A vertical lead screw hangs beside a 200 mm square column, its axis 130 mm in front of the column's centre. This part sits on a 12 mm steel plate with a 170 mm hole, welded into the column's top, and carries the screw's bearing housing, which has a 56 mm register, a 150 mm flange with M8 holes on a 130 mm circle, and a 20 mm thick body. A worm reducer stands on the housing, with M8 threads 16 mm deep on a 95 mm circle. The screw pulls down with 1.1 kN in use, and can push up with 9 kN if the carriage is driven into its lower stop. The carriage rises to 22 mm below, and its buffer strikes the underside with 8 kN, 17 mm behind and 52 mm beside the screw, so this part may have nothing hanging down there. At assembly the screw must be brought into line with its nut, then stay there. Yearly need: 60.

The upward push is the hard case. The front screws into the column stand 60 mm behind the screw's axis, so 9 kN gives 540 N m there. Across 15 mm plate, 200 mm wide less two 18 mm screw seats, that is 540,000 / (164 x 15² / 6) = 88 MPa, safe for S235.

The plate is laser-cut to 335 x 200 mm and reaches from the column's rear face to 105 mm in front of the screw. Only the 56 mm register and the screw seats need the mill.

Four M10 screws on a 140 mm square hold it in 11 mm holes. That play lets it be centred on the screw with the carriage at the top; two 6 mm pins, reamed in place, then fix it.

The reducer's four M8 screws come from below. Their heads sink 8 mm, flush with the underside, so no screw head stands out over the carriage.

CAD program (OpenSCAD, mm):

```openscad
// Head plate. Its origin lies on the screw's axis. It is centred on the screw with the carriage at the top, then pinned.

$fn = 96;

eps = 0.01;
both = [-1, 1];

// Screw holes: clearance, and counterbore as [diameter, depth]
clear_m8 = 9;
clear_m10 = 11;
counterbore_m10 = [18, 6];
lead_in = 0.5;
pin_d = 6;
plate_r = 5;
column_w = 200;
face = column_w / 2;
cap_screws = 140;
head_l = 335;
head_t = 15;
screw_x = -130;
housing_pcd = 130;
housing_thread = 8;
spigot_d = 56;
gear_pcd = 95;
gear_angles = [90, 135, 225, 270];  // four of the reducer's eight, all in front of the column
gear_counterbore = [14, 8];  // no head stands out over the carriage
cap_pins = [48, 84];

module on_circle(pcd, angles = [45, 135, 225, 315]) {
    for (a = angles)
        translate([pcd / 2 * cos(a), pcd / 2 * sin(a), 0])
            children();
}

module through(d) {
    translate([0, 0, -eps])
        cylinder(d = d, h = head_t + 2 * eps);
}

// Counterbored hole with its mouth at z = 0, going up
module sunk(d, counterbore) {
    through(d);
    translate([0, 0, -eps])
        cylinder(d = counterbore[0], h = counterbore[1] + eps);
}

module plate() {
    linear_extrude(head_t)
        translate([face - screw_x - head_l / 2, 0])
            offset(r = plate_r)
                square([head_l - 2 * plate_r, column_w - 2 * plate_r], center = true);
}

module spigot_hole() {
    through(spigot_d);
    translate([0, 0, head_t - lead_in])
        cylinder(r1 = spigot_d / 2, r2 = spigot_d / 2 + lead_in + eps, h = lead_in + eps);
}

module head_screw_holes() {
    for (i = both, j = both)
        translate([i * cap_screws / 2 - screw_x, j * cap_screws / 2, head_t])
            mirror([0, 0, 1])
                sunk(clear_m10, counterbore_m10);
}

module head_gear_holes() {
    on_circle(gear_pcd, gear_angles)
        sunk(clear_m8, gear_counterbore);
}

module head_taps() {
    on_circle(housing_pcd)
        through(housing_thread);
}

module head_pins() {
    for (s = both)
        translate([s * cap_pins[0] - screw_x, s * cap_pins[1], 0])
            through(pin_d);
}

difference() {
    plate();
    spigot_hole();
    head_screw_holes();
    head_gear_holes();
    head_taps();
    head_pins();
}
```
